Each front paw of a robot rabbit is a flat sandwich with this part as its core. The customer wants to see the wavy edge of corrugated cardboard at the paw's tip. Two are needed a year.

- The paw stands out from the front wall, splayed 38 degrees outward.
- It is held in an upright slot, 40.4 mm high and centred 73 mm above the floor. At that angle the slot passes a piece 4.6 mm thick.
- The wall with its paper is 1.8 mm thick. Inside the wall, glue is run along one face of the stack, and needs at least 7 mm of it there.
- Skins of 0.4 and 0.3 mm lie on the core and pass through the slot with it.
- The paw may reach 90 mm from the wall and be 100 mm high.
- Stroking loads the tip with 1 N.

The visible wave has to be real, so the core is 0.25 mm kraft card, laser-cut and then fluted hot over a form. No tool beyond that form is needed for two pieces.

The flutes are 8 mm apart and 3.6 mm high. With both skins the stack is 4.3 mm, which enters the 4.6 mm slot. The channels run outward from the wall, so their open ends show at the rounded tip. They also stiffen the paw like ribs against the 1 N push.

Twelve flutes make a sheet 98 mm wide, enough for a paw 89 mm high and 75 mm long.

At the root the outline narrows to a tenon 40 mm high and 18 mm long, with 2 mm chamfers to find the slot. At the splay angle it stands at least 9 mm inside the wall, more than the 7 mm the glue needs.

The model, in CadQuery:

```python
"""Paw fluting, lying flat: X runs along the paw's height from the middle of the slot, Y outward along the paw from about the wall's outside, Z through the thickness."""

import math
import cadquery as cq

MEDIUM = 0.25
FLUTE_PITCH, FLUTE_HEIGHT, FLUTE_RADIUS = 8, 3.6, 1.2
FLUTE_LEAD = 1  # flat margin at each end of a fluting
WALL_TOP = 244
PAW_ROOT, PAW_LENGTH = 50, 75
PAW_SIDE, PAW_SHOULDER = (44, 32), (36, 60)
PAW_FLUTES = 12
PAW_CORE_ROOT, PAW_TENON, PAW_TENON_LENGTH = 4, 40, 18  # the core goes on through a slot in the face
PAW_TENON_LEAD_IN = 2


def folded(plane, thickness, steps):
    """Edge view of a strip that starts along +X with its underside on Y = 0. A step is a flat length, or (angle, inside radius)."""

    def beside(place, distance):
        x, y, way = place
        return x - distance * math.sin(way), y + distance * math.cos(way)

    def turned(place, angle, to_centre):
        x, y = beside(place, to_centre)
        way = place[2] + angle
        return (*beside((x, y, way), -to_centre), way)

    at = (0, 0, 0)  # x, y and heading on the underside
    pieces = []  # start, middle (of a bend only) and end
    for step in steps:
        if isinstance(step, tuple):
            angle, radius = math.radians(step[0]), step[1]
            to_centre = thickness + radius if angle > 0 else -radius
            middle, end = turned(at, angle / 2, to_centre), turned(at, angle, to_centre)
        else:
            x, y, way = at
            middle, end = None, (x + step * math.cos(way), y + step * math.sin(way), way)
        pieces.append((at, middle, end))
        at = end

    strip = cq.Workplane(plane).moveTo(0, 0)
    for _, middle, end in pieces:
        if middle:
            strip = strip.threePointArc(beside(middle, 0), beside(end, 0))
        else:
            strip = strip.lineTo(*beside(end, 0))
    strip = strip.lineTo(*beside(at, thickness))
    for start, middle, _ in reversed(pieces):
        if middle:
            strip = strip.threePointArc(beside(middle, thickness), beside(start, thickness))
        else:
            strip = strip.lineTo(*beside(start, thickness))
    return strip.close()


def flute_steps(flutes):
    """Flanks and crests of a fluting, from trough to trough."""
    run, rise, across = FLUTE_PITCH / 2, FLUTE_HEIGHT - 2 * (FLUTE_RADIUS + MEDIUM), 2 * FLUTE_RADIUS + MEDIUM
    flank = math.sqrt(run**2 + rise**2 - across**2)
    slope = math.degrees(math.atan2(rise, run) + math.atan2(across, flank))
    flute = [flank, (-2 * slope, FLUTE_RADIUS), flank, (2 * slope, FLUTE_RADIUS)]
    return [FLUTE_LEAD, (slope, FLUTE_RADIUS), *(flute * flutes)[:-1], (slope, FLUTE_RADIUS), FLUTE_LEAD]


def fluted_width(flutes):
    return flutes * FLUTE_PITCH + 2 * FLUTE_LEAD


def paw_core_outline():
    root, side, end = PAW_ROOT / 2, PAW_TENON / 2, PAW_CORE_ROOT - PAW_TENON_LENGTH
    return (
        cq.Workplane("XY")
        .moveTo(-side + PAW_TENON_LEAD_IN, end)
        .lineTo(side - PAW_TENON_LEAD_IN, end)
        .lineTo(side, end + PAW_TENON_LEAD_IN)
        .lineTo(side, PAW_CORE_ROOT)
        .lineTo(root, PAW_CORE_ROOT)
        .threePointArc(PAW_SIDE, PAW_SHOULDER)
        .threePointArc((0, PAW_LENGTH), (-PAW_SHOULDER[0], PAW_SHOULDER[1]))
        .threePointArc((-PAW_SIDE[0], PAW_SIDE[1]), (-root, PAW_CORE_ROOT))
        .lineTo(-side, PAW_CORE_ROOT)
        .lineTo(-side, end + PAW_TENON_LEAD_IN)
        .close()
    )


outline = paw_core_outline()
flutes = PAW_FLUTES

medium = (
    folded("XZ", MEDIUM, flute_steps(flutes))
    .extrude(WALL_TOP, both=True)
    .translate((-fluted_width(flutes) / 2, 0, 0))
    .intersect(outline.extrude(2 * FLUTE_HEIGHT, both=True))
)

result = medium
```
